Two of a quadcopter's four rotors turn clockwise seen from above, each with a pair of blades that fold for carrying. Design the blade.

- Pivot: a fixed post 4.2 mm across, 8.5 mm from the rotor's axis, between two plates 4.3 mm apart. A column 6.6 mm across stands on the rotor's axis between them.
- It swings freely about the post, and straightens by spinning.
- A pair should lift 2.7 N at 11,000 rpm, and hover efficiently at about 7,000 rpm.
- Seen from above, the body comes to about 85 mm from the rotor's axis, so the tip must stay inside that.
- Outdoor use; occasional strikes on grass.
- Quantity: 200,000 a year, all alike in weight.

A long blade hovers on less power, so I use most of the room: the tip lies 72 mm from the pivot, 80.5 mm from the rotor's axis. The chord is widest near the root, 17.8 mm seen from above at 20 mm out, and the pitch falls from about 19° there to 13° near the tip, because the tip moves faster.

The blade must stay stiff and pull outward on its post without creeping, so it is nylon with 30 % glass. Gating the mould at the root lays the fibres along the blade.

The root is a disc 9.4 mm across and 4.1 mm thick, which leaves 0.1 mm to each plate and 0.5 mm to the central column. Its bore has about 0.1 mm of play a side on the post, so the blade swings freely.

Thin plastic is hard to fill. The section therefore stays at least 0.8 mm thick, measured straight up, from its round nose almost to the tail, and runs out to the trailing edge only over the last 0.7 mm. Square to the sloping surface, the thinnest wall ahead of that tail is about 0.72 mm. That costs some efficiency against a finely tapered tail.

The model, in FreeCAD:

```python
"""Clockwise blade. Along +x from its pivot. Drawn for anticlockwise turning, with the high leading edge toward +y, then mirrored at the end, which puts that edge toward -y."""

import math
import FreeCAD as App
import Part
from FreeCAD import Vector

BLADE_POST, BLADE_ROOT_D, BLADE_ROOT_H, BLADE_PLAY = 4.2, 9.4, 4.1, 0.1
BLADE = [(3, 3.2, -3.2, 0, 0, 3.4), (6.5, 3.9, -4.4, 0.8, -0.4, 2.7), (10, 5.5, -7.4, 2.3, -1.2, 2), (15, 6.6, -10.8, 3.3, -2.6, 1.6),
         (20, 6.6, -11.2, 3.3, -2.7, 1.45), (26, 6.6, -10.9, 3.2, -2.5, 1.35), (33, 6.4, -9.9, 3, -1.8, 1.3), (41, 6.2, -8.6, 2.9, -1.1, 1.2), (50, 5.6, -7.2, 2.7, -0.4, 1.1),
         (58, 5, -6, 2.6, 0.1, 1), (64, 4.4, -5.2, 2.5, 0.3, 1), (68, 3.6, -4.4, 2.3, 0.5, 0.95), (70.5, 2.4, -3.5, 2, 0.7, 0.9), (72, 0.6, -2.2, 1.6, 1, 0.9)]
AEROFOIL = [(0, 0), (0.08, 0.55), (0.3, 1), (0.65, 0.68), (1, 0)]  # from the nose's radius to the tail, and of the swelling between them
BLADE_TRAILING, BLADE_CAMBER = 0.3, 0.04
BLADE_LEAST, BLADE_TAIL = 0.8, 0.7  # measured straight up, the section stays so thick from its round nose to a tail of this length, for the melt to fill it


def peg(at, d, start, end, angle):
    """A boss or a core pin: d across at height start, narrowing by the draft toward end."""
    height = abs(end - start)
    return Part.makeCone(d / 2, d / 2 - height * math.tan(math.radians(angle)), height, Vector(*at, start), Vector(0, 0, end - start))


def spline(points):
    """One face of the aerofoil, through its points."""
    curve = Part.BSplineCurve()
    curve.interpolate(Points=points, Parameters=[float(along) for along, _ in AEROFOIL])
    return curve.toShape()


def round_nose(start, tip, end, start_tangent, end_tangent):
    """A smooth cubic from start through tip to end, with these derivatives at its ends."""
    first, last = start + start_tangent / 3, end - end_tangent / 3
    curve = Part.BSplineCurve()
    curve.buildFromPolesMultsKnots([start, first, tip * 2 - (first + last) / 2, last, end], [4, 1, 4], [0.0, 1.0, 2.0], False, 3)
    return curve.toShape()


def blade_section(row):
    """An aerofoil: a round nose, a cambered middle line, and a tail that runs out to a thin trailing edge but for the neck."""
    x, lead, trail, lead_z, trail_z, thick = row
    chord, least, edge = lead - trail, max(BLADE_LEAST, thick - 1.3), max(BLADE_TRAILING, thick - 1.7)
    middle = lambda s: Vector(x, lead - s, lead_z + (trail_z - lead_z) * s / chord + 4 * BLADE_CAMBER * s * (1 - s / chord))
    body = [(least / 2 + along * (chord - least / 2 - BLADE_TAIL), least + share * (thick - least)) for along, share in AEROFOIL]
    upper, lower = ([middle(s) + Vector(0, 0, way * t / 2) for s, t in [*body, (chord, edge)]] for way in (1, -1))
    faces = [spline(face[:-1]) for face in (upper, lower)]
    nose = round_nose(lower[0], middle(0), upper[0], faces[1].tangentAt(0) * (-0.8 * least), faces[0].tangentAt(0) * (0.8 * least))
    tail = Part.makePolygon([*upper[-2:], *lower[:-3:-1]])
    return Part.Wire([nose, faces[0], *tail.Edges, faces[1]])


clockwise = True

blade = Part.makeLoft([blade_section(row) for row in BLADE], True, False, False, 8)
blade = blade.multiFuse([peg((0, 0), BLADE_ROOT_D, 0, way * BLADE_ROOT_H / 2, 1) for way in (-1, 1)])
blade = blade.cut(peg((0, 0), BLADE_POST + 2 * BLADE_PLAY + 0.05, -BLADE_ROOT_H, BLADE_ROOT_H / 2 + 0.1, 0.5))

result = blade.mirror(Vector(0, 0, 0), Vector(0, 1, 0)) if clockwise else blade
Part.show(result)
```
